A servo motor drives a toothed belt inside a reducer case, and the belt must be tensioned by moving the motor. Design the piece between the two. The motor has an 80 mm square flange 8 mm thick, a 70 mm pilot 3 mm long, and four M5 clearance holes on a 90 mm circle, on the diagonals; its screws go in from the motor's side. The case offers a flat face with four slots 6.2 mm wide, centred 76 mm apart across and 44 mm apart along the belt's pull, which allow 2 mm of travel either way. Its screws come from inside the case. The motor's peak torque of 7.1 Nm acts on a pulley of 12.7 mm pitch radius. One goes in each robot, 100 a year.

Screws arrive from both sides, and neither side has room for nuts, so the piece is a plate with eight M5 threads. It is milled from 6061-T6, 88 mm square.

The slots are in the case, so the plate itself needs only round holes: four on the motor's 90 mm circle and four at 76 × 44 mm. A 70 mm bore right through centres the motor's pilot and lets the pulley pass. About 6 mm of metal remains between that bore and the nearest threads.

The plate is 10 mm thick, two screw diameters. An M5 × 16 through the motor's 8 mm flange gets 8 mm of thread and stops 2 mm short of the case, so the plate can still slide.

Belt pull at peak is 7.1 / 0.0127 = 560 N, plus tension. Four M5 screws at some 5 kN each, with friction of 0.15, hold about 3 kN, so friction alone keeps the setting.

The model, in CadQuery:

```python
"""Motor plate. Slides on the case to tension the belt."""

import math
import cadquery as cq

SMALL_MOTOR_PILOT, SMALL_MOTOR_CIRCLE = 70, 90
NOTCH_PITCH = 22
SLIDE_AT = 38
MOTOR_PLATE, MOTOR_PLATE_T = 88, 10
LEAD_IN = 0.5
BOTH = (1, -1)


def four(x, y):
    return [(i * x, j * y) for i in BOTH for j in BOTH]


def on_circle(d):
    """Four holes on the diagonals of a square flange."""
    return four(d / math.sqrt(8), d / math.sqrt(8))


# A rectangle with round corners
plate = (
    cq.Workplane("XY")
    .box(MOTOR_PLATE, MOTOR_PLATE, MOTOR_PLATE_T, centered=(True, True, False))
    .edges("|Z")
    .fillet(4)
)

# A bore with its lead-in
plate = (
    plate.faces(">Z")
    .workplane()
    .hole(SMALL_MOTOR_PILOT)
    .faces("<Z")
    .edges(cq.selectors.RadiusNthSelector(-1))
    .chamfer(LEAD_IN)
)

plate = (
    plate.faces(">Z")
    .workplane()
    .pushPoints(on_circle(SMALL_MOTOR_CIRCLE) + four(SLIDE_AT, NOTCH_PITCH))
    .hole(5)
)

result = plate
```
